Hold a 3.3 kg battery down on the base plate of a wheeled lobby robot. The pack measures 180 mm across, 135 mm fore and aft and 85 mm high, and pins in the plate already keep it from sliding sideways. Two M4 threads lie on its centreline, 83.5 mm ahead of and behind its middle. A foam pad goes on top of the pack, 10 mm thick when free and meant to be squeezed by about a third. In normal driving the forces are small, but if the robot is knocked over the pack may pull with 150 N. The part must come out upward through a 187 mm long opening in a deck 150 mm above the plate, since the battery is changed on site.

If the robot falls, 150 N pulls on whatever crosses the pack. A strip of 5052-H32 aluminium 50 mm wide and 2 mm thick has a section modulus of 33 mm³. Taken as a simple beam of 139 mm with the load spread over a 120 mm pad, it sees about 2,960 N mm, or 89 MPa. That is below what this sheet bears before it yields.

The strip is laser-cut and bent into a hat. Its legs stand 1 mm clear of the pack at each end, so they also stop it from sliding fore and aft. The top lies 6.5 mm above the pack and squeezes the foam by 35%.

The feet turn outward, where a driver reaches the screws from above. They end 91.5 mm from the middle, so the whole strap is 183 mm long and passes the opening. Holes of 5.5 mm for M4 screws take up the scatter of four bends. The feet are bent first, then the legs.

CAD program (CadQuery, mm):

```python
"""Battery strap."""

import cadquery as cq

SIDES = (1, -1)  # behind, ahead
BATTERY, BATTERY_Y, STRAP_W, STRAP_FOOT, STRAP_HOLE = (180, 135, 85), 128, 50, 22, 5.5
PAD_T = 6.5
SHEET_T, BEND_R = 2, 2
STRAP_SCREWS = [(0, BATTERY_Y + side * (BATTERY[1] / 2 + STRAP_FOOT - 6)) for side in SIDES]

INNER_Y = BATTERY[1] / 2 + 2 - SHEET_T / 2
OUTER_Y = INNER_Y + SHEET_T
END_Y = BATTERY[1] / 2 + STRAP_FOOT + 2
INNER_Z = BATTERY[2] + PAD_T
OUTER_Z = INNER_Z + SHEET_T

# y, z around the sheet's section, from the top middle to the bottom middle
STRAP_HALF = [
    (OUTER_Y, OUTER_Z),
    (OUTER_Y, SHEET_T),
    (END_Y, SHEET_T),
    (END_Y, 0),
    (INNER_Y, 0),
    (INNER_Y, INNER_Z),
]
STRAP_LINE = [*STRAP_HALF, *((-y, z) for y, z in STRAP_HALF[::-1])]


def at_bend(edge):
    """True for edges away from the free ends of the feet."""
    return abs(edge.Center().y) < END_Y - SHEET_T


strap = cq.Workplane("YZ").polyline(STRAP_LINE).close().extrude(STRAP_W / 2, both=True)

# inside of the bends, then outside
strap = strap.edges("|X").filter(at_bend).edges("not (>Z or <Z)").fillet(BEND_R)
strap = strap.edges("|X").filter(at_bend).edges(">Z or <Z").fillet(BEND_R + SHEET_T)

screw_holes = (
    cq.Workplane("XY")
    .pushPoints([(x, y - BATTERY_Y) for x, y in STRAP_SCREWS])
    .circle(STRAP_HOLE / 2)
    .extrude(SHEET_T)
)

result = strap.cut(screw_holes)
```
